We need the palm half of a toy robot's right hand, in a metallic colour, 100,000 a year; a child may pull at the fingers with 10 N. With x across the hand, y toward the arm and z from the parting plane out of the palm (mm), the forearm is shut by a wall from y 0 to 1.7 (-0.1 to 1.8 at z 7.5) with an opening 12 wide that reaches z 5.65, and its cuff, 35 wide inside, reaches over the hand to y -4.5 at z 0. The back half has 4.6 mm posts with 1.7 mm bores at (±13.3, -24), whose 3.5 mm spigots reach 1.5 into the palm. A block of fingers enters at the front edge, y -38, with a tang 20 wide and 8.5 long whose ribs reach z 3.9 at the front and 3.8 at the inner end, and whose hook, on the other side, catches 0.9 behind the back half's front wall, and a separate thumb, 8.4 wide with a 1.7 mm bore in its root, stands at (-6, -12) on a seat at z 10.9 and must not turn.

Everything that a child can pull at is shut in between the two halves or screwed on from inside, so no joint of the hand relies on glue.

Toward the arm the palm carries half of a peg that fills the 12 mm opening, with a flange 18 mm wide behind the wall. At the front, a slot 20.4 mm wide takes the fingers' tang, and a cross rib stands 0.2 mm from the tang's ribs, so that the fingers rock by a few degrees at most and their hook can't leave the back half.

The thumb sits on a raised pad and is held by a 2.2 mm screw from inside. Two cheeks, 0.15 mm off its sides, keep it from turning. The screws to the back half also enter from the palm, where they show least. A small window lies beside the thumb's root.

It is injection moulded in ABS with 1.7 mm walls, then painted.

The part in CadQuery (millimetres):

```python
"""Right palm."""

import math
import cadquery as cq

THIN_WALL = 1.7
RIB = 1.2
DRAFT = 1.0
RIB_DRAFT = 0.6
LEAN = 2.2
SEAM, PLAY = 0.1, 0.15  # rim to parting; running play a side
SPIGOT, FAR = 1.5, 60  # how far a boss enters its mate; a height beyond every shell
SCREW_D, BOSS, WELL, FLOOR = 2.2, 4.6, 4.6, 1.5
HAND = [(-38, -16.5, 16.5, -7, 4.5, 3, 3), (-32, -19, 19, -8.5, 7.8, 4, 4), (-18, -19.5, 19.5, -10.3, 11, 5, 7), (-8, -17.5, 17.5, -10.5, 11, 5, 6), (-0.3, -14, 14, -10, 8.5, 5, 5)]
HAND_SCREWS, THUMB_SCREW, WRIST = [(-13.3, -24, 180), (13.3, -24, 0)], (-6, -12), (6, 5.5)
THUMB_SEAT = 10.9
FINGER_WIDTH, TANG = 8.4, (10, 8.5, -3.9)  # the fingers' tang in the hand (half width, length, z of its ribs' edge); here and in HAND z runs toward the back of the hand


def sin(angle):
    return math.sin(math.radians(angle))


def cos(angle):
    return math.cos(math.radians(angle))


def tan(angle):
    return math.tan(math.radians(angle))


def pad(x0, x1, y0, y1, z0, z1, inset=0.0, draft=DRAFT, r=0.0):
    """A rectangle that holds at z0 and narrows toward z1 by the draft (widens, if that is negative)."""
    sections = []
    for z, i in ((z0, inset), (z1, inset + (z1 - z0) * tan(draft))):
        section = cq.Sketch().rect(x1 - x0 - 2 * i, y1 - y0 - 2 * i)
        if r:
            section = section.vertices().fillet(r - i).reset()
        sections.append(section.moved(cq.Location(cq.Vector((x0 + x1) / 2, (y0 + y1) / 2, z))))
    return cq.Workplane("XY").placeSketch(*sections).loft(ruled=True)


def rib(x0, x1, y0, y1, z=-4.0):
    """A rib from its free edge at z up into the wall."""
    return pad(x0, x1, y0, y1, z, FAR, draft=-RIB_DRAFT)


def post(centre, d, z0, z1, draft=RIB_DRAFT):
    """A round of diameter d at z0 that narrows toward z1 (widens, if the draft is negative)."""
    top = d / 2 - (z1 - z0) * tan(draft)
    return cq.Workplane(obj=cq.Solid.makeCone(d / 2, top, z1 - z0, cq.Vector(*centre, z0)))


def even(rows, count):
    """So many rows at even steps, on curves through the given rows that never overshoot them."""
    steps = [math.hypot(b[0] - a[0], max(abs(v - u) for u, v in zip(a[1:5], b[1:5]))) for a, b in zip(rows, rows[1:])]
    rates = [[(v - u) / h for u, v in zip(a, b)] for a, b, h in zip(rows, rows[1:], steps)]
    slopes = [rates[0], *([2 * p * q / (p + q) if p * q > 0 else 0 for p, q in zip(a, b)] for a, b in zip(rates, rates[1:])), rates[-1]]
    run, out = [0], []
    for h in steps:
        run.append(run[-1] + h)
    for s in (i * run[-1] / (count - 1) for i in range(count)):
        k = min(sum(r <= s for r in run), len(steps)) - 1
        t, h = (s - run[k]) / steps[k], steps[k]
        out.append([(1 + 2 * t) * (1 - t) ** 2 * a + t * (1 - t) ** 2 * h * p + t * t * (3 - 2 * t) * b + t * t * (t - 1) * h * q for a, b, p, q in zip(rows[k], rows[k + 1], slopes[k], slopes[k + 1])])
    return out


def shrunk(rows, wall, count):
    """The rows of the room that a wall of that thickness leaves."""
    fine = even(rows, 150)
    along = [r[0] for r in fine]

    def row(s):
        k = min(max(sum(y <= s for y in along), 1), len(fine) - 1)
        return [u + (v - u) * (s - along[k - 1]) / (along[k] - along[k - 1]) for u, v in zip(fine[k - 1], fine[k])]

    out, first, last = [], along[0] + wall, along[-1] - wall
    for s in (first + (last - first) * i / 80 for i in range(81)):
        near = [(row(s + wall * sin(a)), wall * cos(a)) for a in range(-80, 81, 8)]
        sides = [max(r[i] + d for r, d in near) if i % 2 else min(r[i] - d for r, d in near) for i in range(1, 5)]
        out.append([s, *sides, *(max(c - 0.6 * wall, 0.8) for c in row(s)[5:])])
    return even(out, count)


def smooth(poles):
    """The even cubic spline that these poles govern, drawn through its knots."""
    points = [poles[0], poles[1] * (1 / 4) + poles[2] * (7 / 12) + poles[3] * (1 / 6)]
    points += [(a + b * 4 + c) * (1 / 6) for a, b, c in zip(poles[2:-4], poles[3:-3], poles[4:-2])]
    points += [poles[-4] * (1 / 6) + poles[-3] * (7 / 12) + poles[-2] * (1 / 4), poles[-1]]
    tangents = [(poles[1] - poles[0]) * 3, (poles[-1] - poles[-2]) * 3]
    return cq.Edge.makeSpline(points, tangents=tangents, parameters=[float(i) for i in range(len(points))], scale=False)


def half(rows, wall=0.0, ease=3.0):
    """The palm's half of the hand on +z, reaching a little past its parting; with a wall, the room inside it.
    ease makes the corners facets with edges of about that radius."""
    count, wires = min(6 + 2 * len(rows), 22), []
    foot = -4 if wall else -2
    for k, (y, x0, x1, z0, _, a, b) in enumerate(shrunk(rows, wall, count) if wall else even(rows, count)):
        top = -z0
        a *= min(0.85 * (x1 - x0 - 2 * top * tan(LEAN)) / (2 * a), 1)
        b = min(b, 0.9 * top)
        flat = [(x0, foot), (x0, top - b), (x0 + a, top), (x1 - a, top), (x1, top - b), (x1, foot)]
        flat = [cq.Vector(x + z * tan(LEAN) * (1 if i < 3 else -1), 0, z) for i, (x, z) in enumerate(flat)]
        poles = [flat[0]]
        for p, q in zip(flat, flat[1:]):
            step = (q - p) * min(ease / (q - p).Length, 1 / 3)
            poles += [p + step, q - step, q]
        lean = tan(DRAFT) * (1 - 2 * k / (count - 1))
        poles = [cq.Vector(p.x, y + p.z * lean, p.z) for p in poles]
        wires.append(cq.Wire.assembleEdges([smooth(poles), cq.Edge.makeLine(poles[-1], poles[0])]))
    return cq.Workplane(obj=cq.Solid.makeLoft(wires))


def make_room():
    """The room inside the palm, less the bosses and ribs that stand in it."""
    w, length, ribs = TANG
    end = HAND[0][0]
    room = half(HAND, THIN_WALL).union(pad(-WRIST[0], WRIST[0], -6, 8, -4, WRIST[1] - THIN_WALL, THIN_WALL))
    for x, y, way in HAND_SCREWS:
        room = room.cut(post((x, y), WELL + 2 * RIB, -9, FAR, -RIB_DRAFT))
        room = room.cut(rib(0, 9, -0.5, 0.5, -9).rotate((0, 0, 0), (0, 0, 1), way).translate((x, y, 0)))
    room = room.cut(rib(-w + 1, w - 1, end + length - 1.7, end + length - 0.3, -ribs + SEAM))  # it backs the fingers' tang
    return room.union(post(THUMB_SCREW, WELL + 0.2, 5, THUMB_SEAT - FLOOR, DRAFT))


def make_right_palm():
    """Palm, with half of the flanged wrist peg; the origin lies on the wrist's bulkhead."""
    w, _, ribs = TANG
    end = HAND[0][0]
    x, cheek = THUMB_SCREW[0], FINGER_WIDTH / 2 + PLAY
    part = (
        half(HAND)
        .union(pad(-WRIST[0], WRIST[0], -3, 3, -2, WRIST[1]))
        .union(pad(-WRIST[0] - 3, WRIST[0] + 3, 1.9, 3.5, -2, WRIST[1] + 2))
        .union(pad(x - 5.8, x + 5.8, -16, -7, 7, THUMB_SEAT, r=1))
    )
    for x0, x1 in ((x - 5.6, x - cheek), (x + cheek, x + 5.6)):  # they keep the thumb from turning
        part = part.union(pad(x0, x1, -14.8, -8.2, THUMB_SEAT - 0.5, THUMB_SEAT + 1.2))
    part = part.cut(make_room())
    part = part.intersect(cq.Workplane("XY", origin=(0, -20, SEAM)).rect(100, 100).extrude(FAR))

    # wells for the screws' heads, each with a counterbore for its mate's spigot
    seat, mouth = SPIGOT + FLOOR, (BOSS - 1) / 2 + 0.1
    profile = [(0, -1), (mouth + 0.2, -1), (mouth, SPIGOT), (SCREW_D / 2 + 0.15, SPIGOT), (SCREW_D / 2 + 0.15, seat), (WELL / 2, seat), (WELL / 2 + FAR * tan(RIB_DRAFT), FAR), (0, FAR)]
    for px, py, _ in HAND_SCREWS:
        part = part.cut(cq.Workplane("XZ", origin=(px, py, 0)).polyline(profile).close().revolve(360, (0, 0, 0), (0, 1, 0)))

    part = part.cut(pad(-w - 0.2, w + 0.2, end - 2, end + 3, -1, 0.2 - ribs))  # for the fingers' tang
    part = part.cut(cq.Workplane("XY", origin=(*THUMB_SCREW, 5)).circle((SCREW_D + 0.3) / 2).extrude(10))
    return part.cut(pad(x - 3.5, x + 3.5, -6.4, -3, 4, 14, draft=0, r=1))  # the window beside the thumb's root, toward the arm


result = make_right_palm()
```
